A hollow shaft carries the motor's rotor in a robot's wrist joint. It turns at 3000 rpm; 240 are needed a year.

Depths run to the rear from the end face of the reducer's input shaft.

- Input shaft: 27 mm outside, with six M3 threads on a 20.5 mm circle. The screws are M3 × 16 and need 3.5 mm of thread.
- Motor rotor: a ring with a 26 mm bore, from 1.5 to 13.5 mm, bonded on.
- Ball bearing 12 × 21 × 5, from 17 to 22 mm.
- Brake disc: 12 mm bore with two flats 11 mm apart, from 24.5 to 33.5 mm. It must slide freely. 0.3 N m.
- Encoder ring: 12 mm bore, flush with the shaft's end at 39.5 mm, bonded on.
- A tube of 8 mm passes through and turns slowly. Its bearing, 12 mm outside and 3.5 mm wide, is bonded into this shaft with its rear face at 9 mm.
- Motor peak: 0.7 N m.

Everything on this shaft has to run true, so it is turned, in two chuckings, with only the brake's flats milled. The material is 7075-T6, because little metal is left between the 12 mm bearing and the 8 mm tube.

The front cup fits over the input shaft at 27.02 mm and centres the whole. A collar of 31 mm sets the rotor's place on a 25.96 mm seat, which leaves room for the bond. The six screws go through 12.5 mm of solid hub, so 16 mm screws have their 3.5 mm of thread. Their heads don't surely fit as bought: the rotor reaches 1 mm behind the hub, 5.5 mm heads just touch its bore, and knurled ones of up to 5.68 mm foul it by 0.09 mm. So the heads are turned down to 5.2 mm, which leaves 0.15 mm. That makes 1440 screws a year, and any spare ones need it too. The model shows the shaft without its screws. Inside the hub, a 12.03 mm pocket takes the tube's bearing.

Behind a 14.4 mm shoulder, the journal is 12.01 mm for a light press in the bearing. It then drops to 11.96 mm, so brake disc and encoder ring slide on. The bore of 9.5 mm clears the tube. Under the flats the wall is only 0.7 mm, but 0.3 N m of brake torque puts just a few MPa on it.

CAD program (OpenSCAD, mm):

```openscad
// Small rotor shaft. z runs to the front; the end face of the reducer's input shaft, from which the brief's depths run, lies at z = -32.5.

$fn = 96;
eps = 0.01;

WAVE_H = 1.5;  // a wave washer as fitted; free, it stands 3 high

depth = 26;
in_d = 27;
in_z = -32.5;
in_pcd = 20.5;
stack = 8;
winding = 4;
rotor_bore = 26;
stack_z = -36;
seat_l = 16;
bearing = [12, 21, 5];  // 6801: bore, outside, width
shoulder = 14.4;
tube = 8;
brake_t = 12;
steady_od = 12;  // MR128

wall_z = stack_z - stack - winding - 1.5;  // inner face of the case's rear wall
rear_z = wall_z - bearing[2] - WAVE_H;
seat_z = in_z - seat_l + 3.5;  // the rotor's seat ends here
steady_z = seat_z + 3.5;
ring_z = rear_z - brake_t - 4;  // end of the rotor shaft
flats = bearing[0] - 1;  // across the shaft's two flats
flats_z = rear_z - 0.5;  // where they end

// Places its children around a pitch circle.
module circle_of(pcd, count, start = 0, z = 0) {
    for (k = [0 : count - 1])
        rotate([0, 0, start + k * 360 / count])
            translate([pcd / 2, 0, z])
                children();
}

// A hole down from the place's z, open at the top and the bottom.
module hole(d, depth) {
    translate([0, 0, -depth - eps])
        cylinder(d = d, h = depth + 2 * eps);
}

// Revolves an outline of [diameter, z] about the z axis.
module turned(profile) {
    rotate_extrude()
        polygon([for (p = profile) [p[0] / 2, p[1]]]);
}

// A box between limits.
module block(x, y, z) {
    translate([x[0], y[0], z[0]])
        cube([x[1] - x[0], y[1] - y[0], z[1] - z[0]]);
}

module rotor_shaft() {
    rotor = stack_z + 2;
    mouth = max(-depth - 2.5, rotor + 2);
    bore = tube + 1.5;
    journal = bearing[0];
    collar = max(rotor_bore, in_d) + 4;
    seat = rotor_bore - 0.04;
    end = seat_z;
    steady = steady_od + 0.03;

    difference() {
        turned([
            [in_d + 0.82, mouth], [collar, mouth], [collar, rotor],
            [seat, rotor], [seat, end + 0.5], [seat - 1, end],
            [shoulder, end], [shoulder, wall_z],
            [journal + 0.01, wall_z], [journal + 0.01, rear_z + 1],
            [journal - 0.04, rear_z + 0.5], [journal - 0.04, ring_z + 0.3],
            [journal - 0.6, ring_z], [bore, ring_z], [bore, steady_z - 0.5],
            [steady_od - 1.6, steady_z - 0.5], [steady_od - 1.6, steady_z],
            [steady, steady_z], [steady, in_z - 0.4], [steady + 0.8, in_z],
            [in_d + 0.02, in_z], [in_d + 0.02, mouth - 0.4]
        ]);

        // the screws' heads are turned down to 5.2, to clear the rotor's bore
        circle_of(in_pcd, 6, 0, in_z)
            hole(3.2, in_z - end);

        // the flats that turn the brake's disc
        for (side = [0, 1])
            mirror([0, side, 0])
                block([-journal, journal], [(flats - 0.04) / 2, journal], [ring_z - eps, flats_z]);
    }
}

rotor_shaft();
```
